One leg design has to serve as left front and right rear leg of a wheeled toy, 400,000 a year. It only swings, 10° each way at 2 Hz, and must never touch the floor, 26 mm below its pivot. Measured out from the toy's middle, the pivot bearing is a 6.9 mm bore from 34.8 to 39.5, whose lower half runs on to 45 as half a tube 9.5 mm thick, and the trunk's side swells to about 39.4. Inside, a lever with a 4.66 mm square hole, level at mid-swing, lies from 31.5 to 34.5 and is joined to the leg for good. At the front, a wheel's pin of 2.6 mm, tapering to 2.54 mm at its tip, drives the leg. It reaches out to 43 and circles at 3.8 mm radius about an axle 18 mm ahead of the pivot and 12.5 mm below it. If a child holds the leg, the pin pushes with about 22 N at mid-swing. At the rear the lever drives it.

Since the leg carries no weight, it can be a hollow ABS moulding, open toward the trunk, with a 1.5 mm wall. The thigh is 31 mm across and 9.4 mm deep, which hides the bearing tube and the pin.

Two toes blend into it with 3 mm fillets. Their lengths follow from the floor: at the low end of each toe's swing it still clears by 1.8 mm.

A stub tapers from 6.6 to 6.4 mm for draft and runs free in the 6.9 mm bore. An 8.6 mm collar behind it stops 0.2 mm short of the tube's end. The stub ends in a 4.6 mm square for the lever, to be glued, and a core pin hollows it against sink marks.

Two ribs, 2.9 mm apart, form the slot for the wheel's pin and point at the axle at mid-swing. On the rear leg they stay idle, which costs less than another mould.

Alone, these ribs would be too weak for a leg that a child holds. With the pin nearest the pivot, 2 mm from a rib's free end, the 22 N would act 6.1 mm from the root and bend about 8.1 mm of its length, 1.26 mm thick: 22 × 6.1 / (8.1 × 1.26² / 6) = 63 MPa, where ABS yields at about 42, and the push grows toward the ends of the swing. So cross ribs, 1 mm thick and as high as these, tie their backs to the leg's wall 18.1 and 21.9 mm from the pivot, and the upper rib's also at 25.7 mm. Those are the pin's places at mid-swing and, within 0.4 mm, at the ends of the swing, where it pushes hardest.

The lower rib runs into the toe's wall at 27.3 mm, and a cross rib at 25.7 mm would leave a sliver of steel in the mould there. Its last 4.9 mm are thus the longest stretch left to bend. The pin strains them most 1.1 mm beyond the cross rib, where its lever about the axle is 1.84 mm and friction of 0.2 adds 0.67: 22 × 3.8 / (1.84 + 0.67) = 33 N. Even if only the 2.9 mm of height that the pin touches carried this, it would come to (33 × 1.1 × 3.8² / 4.9²) / (2.9 × 1.13² / 6) = 35 MPa.

CAD program (CadQuery, mm):

```python
"""Leg B. Left front and right rear.

The origin is on the pivot's axis at the leg's open rim, 39.8 from the toy's middle. Y is up, Z points outward, and the long toe points to -X.
"""

import math
import cadquery as cq

DRAFT = 0.6
AXLE = (22, 13.5)
SEAM_Z = 26
FRONT_LEG = (40, SEAM_Z)
WHEEL_THROW, WHEEL_PEG = 3.8, 2.6
LEG_Y, LEG_WALL = 39.8, 1.5
THIGH, ANKLE = ((0.8, 0.6), 15.5), ((12.5, -15.5), 7.4)  # centre, radius
THIGH_T, TOE_T, TOE_BLEND = 9.4, 8.6, 3
LONG_TOE, SHORT_TOE = ((13, -14.6), (26.5, -16.4), 6.4), ((6, -15.6), (-8.5, -17), 5.4)  # from, to, radius; both stay 1.8 off the floor through the swing
LEG_TILT = 7  # the long toe stands so far below the middle of its swing
STUB, STUB_KEY, LEG_TUBE = 6.6, 4.6, (34.8, 45)
LEVER_Y = 31.5
LEVER_T = 3


def tan(degrees):
    return math.tan(math.radians(degrees))


def heading(a, b):
    return math.degrees(math.atan2(b[1] - a[1], b[0] - a[0]))


def peg(d, z0, z1):
    return cq.Workplane(origin=(0, 0, z0)).circle(d / 2).extrude(z1 - z0)


def post(d, tip, root):
    """A boss or a hole along Z with draft: d at its tip, wider toward its root."""
    length = abs(root - tip)
    axis = cq.Vector(0, 0, math.copysign(1, root - tip))
    return cq.Workplane(obj=cq.Solid.makeCone(d / 2, d / 2 + length * tan(DRAFT), length, cq.Vector(0, 0, tip), axis))


def rib(x0, x1, y0, y1, z0, z1, draft=DRAFT):
    """A rectangle at z0, raised to z1 with its sides leaning in (out, if the draft is negative)."""
    width, depth, less = abs(x1 - x0), abs(y1 - y0), 2 * abs(z1 - z0) * tan(draft)
    return (
        cq.Workplane(origin=((x0 + x1) / 2, (y0 + y1) / 2, z0))
        .rect(width, depth)
        .workplane(offset=z1 - z0)
        .rect(width - less, depth - less)
        .loft(ruled=True)
    )


def belt(plane, a, ra, b, rb):
    """The outline round two circles."""
    along, spread = heading(a, b), math.degrees(math.acos((ra - rb) / math.dist(a, b)))

    def on(c, r, t):
        t = math.radians(along + t)
        return c[0] + r * math.cos(t), c[1] + r * math.sin(t)

    return (
        plane.moveTo(*on(a, ra, spread))
        .threePointArc(on(a, ra, 180), on(a, ra, -spread))
        .lineTo(*on(b, rb, -spread))
        .threePointArc(on(b, rb, 0), on(b, rb, spread))
        .close()
    )


def pad(a, ra, b, rb, z0, z1, edge, draft=DRAFT):
    """That outline raised from z0 to z1, with draft and a rounded top edge."""
    less = abs(z1 - z0) * tan(draft)
    foot = belt(cq.Workplane(origin=(0, 0, z0)), a, ra, b, rb)
    solid = belt(foot.workplane(offset=z1 - z0), a, ra - less, b, rb - less).loft(ruled=True)
    return solid.faces(">Z").edges().fillet(edge)


LEG_TO_AXLE = (FRONT_LEG[0] - AXLE[0], AXLE[1] - FRONT_LEG[1])  # in a leg's own sketch
LEG_SLOT = heading((0, 0), LEG_TO_AXLE) - LEG_TILT


def leg_body(wall=0.0):
    """Thigh and two toes, which blend into it on the outside."""
    toes = [pad(a, r - wall - 0.3, b, r - wall, -wall, thick - wall, 2.6 - wall, 2) for (a, b, r), thick in ((LONG_TOE, TOE_T), (SHORT_TOE, TOE_T - 0.6))]
    thigh = pad(THIGH[0], THIGH[1] - wall, ANKLE[0], ANKLE[1] - wall, -wall, THIGH_T - wall, 5.5 - wall, 2)
    body = cq.Workplane(obj=thigh.val().fuse(*(toe.val() for toe in toes)).clean())
    if wall:
        return body

    own_edges = [edge for part in (thigh, *toes) for edge in part.edges().vals()]
    joints = cq.Compound.makeCompound(body.edges().vals()).cut(*own_edges)
    return body.newObject([edge for edge in joints.Edges() if edge.positionAt(0.5).z > 1]).fillet(TOE_BLEND)


def make_leg_a():
    """The mirror image, for left rear and right front; its long toe points to +X."""
    jaw, reach = WHEEL_PEG / 2 + 0.15, math.hypot(*LEG_TO_AXLE)
    cheeks = [rib(reach - WHEEL_THROW - 2, reach + 9, side * jaw, side * (jaw + 1.1), 0.3, THIGH_T, -DRAFT) for side in (-1, 1)]  # the slot for the wheel's pin
    ties = [rib(x - 0.5, x + 0.5, side * (jaw + 0.5), side * 12, 0.3, THIGH_T, -DRAFT)
            for side, x in ((-1, reach - WHEEL_THROW), (-1, reach), (1, reach - WHEEL_THROW), (1, reach), (1, reach + WHEEL_THROW))]  # cross ribs from the slot to the wall, where the pin pushes; the lower rib's far end runs into the toe's wall
    ribs = [part.rotate((0, 0, 0), (0, 0, 1), LEG_SLOT).val() for part in cheeks + ties]
    hollow = cq.Workplane(obj=leg_body(LEG_WALL).val().cut(*ribs))
    key = (
        cq.Workplane(origin=(0, 0, LEVER_Y - LEG_Y))
        .rect(STUB_KEY, STUB_KEY)
        .extrude(LEVER_T)
        .rotate((0, 0, 0), (0, 0, 1), -LEG_TILT)
        .intersect(peg(STUB - 0.5, -20, 0))
    )
    return (
        leg_body()
        .cut(hollow)
        .union(peg(STUB + 2, LEG_TUBE[1] + 0.2 - LEG_Y, THIGH_T - 1))
        .union(post(STUB - 0.2, LEVER_Y + LEVER_T - LEG_Y, THIGH_T - 1))
        .union(key)
        .cut(post(2.2, THIGH_T - LEG_WALL, LEVER_Y - LEG_Y - 1))
    )


result = make_leg_a().mirror("YZ")
```
